- End barrier for a transport deck: it keeps loose magnetic carriers from sliding off at either end of a line of benches.
- It is fixed to the end face of a motor unit, 720 mm long and 40 mm high. Heights are from the unit's underside, lengths from its middle.
- M4 threads in that face: at -240, 0 and 240 mm, 28 mm high.
- The deck's surface is 41 mm high and ends flush with the face.
- A carrier's base is 12 mm high, and its side toward the barrier is 155 mm long. It holds strong magnets.
- Room: legs 728 mm apart at both sides. Below the unit lies a rail that stands out 0.5 mm beyond the end face.
- Worst load: a robot arm pushes a carrier against the barrier with 94 N.
- Spilled buffer, 70% ethanol.
- 40 a year, the same piece for both ends.

A carrier pushed outward with 94 N has to stop at the deck's end. A flat strip screwed to the motor unit does that. It is aluminium, because the carriers' magnets would cling to a steel one, and it is laser cut from 4 mm sheet and powder coated. Its screws are M4 x 10, which reach 6 mm into the unit's threads.

The strip is 720 mm long and stays 4 mm clear of each leg. It rises 12 mm above the deck, as high as the carrier's base. Its lower edge sits 5 mm above the unit's underside; any lower than the underside, it would meet the rail that stands out 0.5 mm there.

Beyond its outer screw the strip is free for 120 mm. There 94 x 120 / 155 = 73 N press on it, 60 mm from the screw on average. At the hole that gives 73 x 60 / (43.5 x 4² / 6) = 38 MPa; this alloy, 5052-H32, yields near 190 MPa.

That holds only for a carrier that lies flat against the strip. One that comes askew puts all 94 N on a corner, at worst at the strip's end: 94 x 120 / (43.5 x 4² / 6) = 97 MPa, about half the yield. This load sets the thickness: in 2 mm sheet it would give 389 MPa, and the end would bend outward and stay bent.

The three holes are symmetrical, so one piece fits both ends.

The model, in CadQuery:

```python
"""Deck lip."""

import cadquery as cq

PITCH = 960
WIDTH = PITCH - 1  # leaves a seam between neighbours
BAR = 30
LIP_T = 4  # at 2, a carrier's corner would bend the free ends for good
DECK_Z, DECK_T, STATOR = 635, 1, (720, 40)  # stator depth and height
TRAY_Z = 78
SIDE_Z = (TRAY_Z + BAR / 2, DECK_Z - DECK_T - STATOR[1] - BAR / 2)
STATOR_Z = SIDE_Z[1] + BAR / 2
DECK_LIP = 12
CLEAR = {3: 3.4, 4: 4.5, 5: 5.5, 6: 6.6}

LIP_SCREWS = [(y, STATOR[1] - 12) for y in (-240, 0, 240)]

bottom, top = 5, DECK_Z - STATOR_Z + DECK_LIP

result = (
    cq.Workplane("YZ", origin=(WIDTH / 2, 0, 0))
    .center(0, (bottom + top) / 2)
    .rect(STATOR[0], top - bottom)
    .extrude(LIP_T)
    .edges("|X")
    .fillet(2)
    .faces(">X")
    .workplane(origin=(0, 0, 0))
    .pushPoints(LIP_SCREWS)
    .hole(CLEAR[4])
)
```
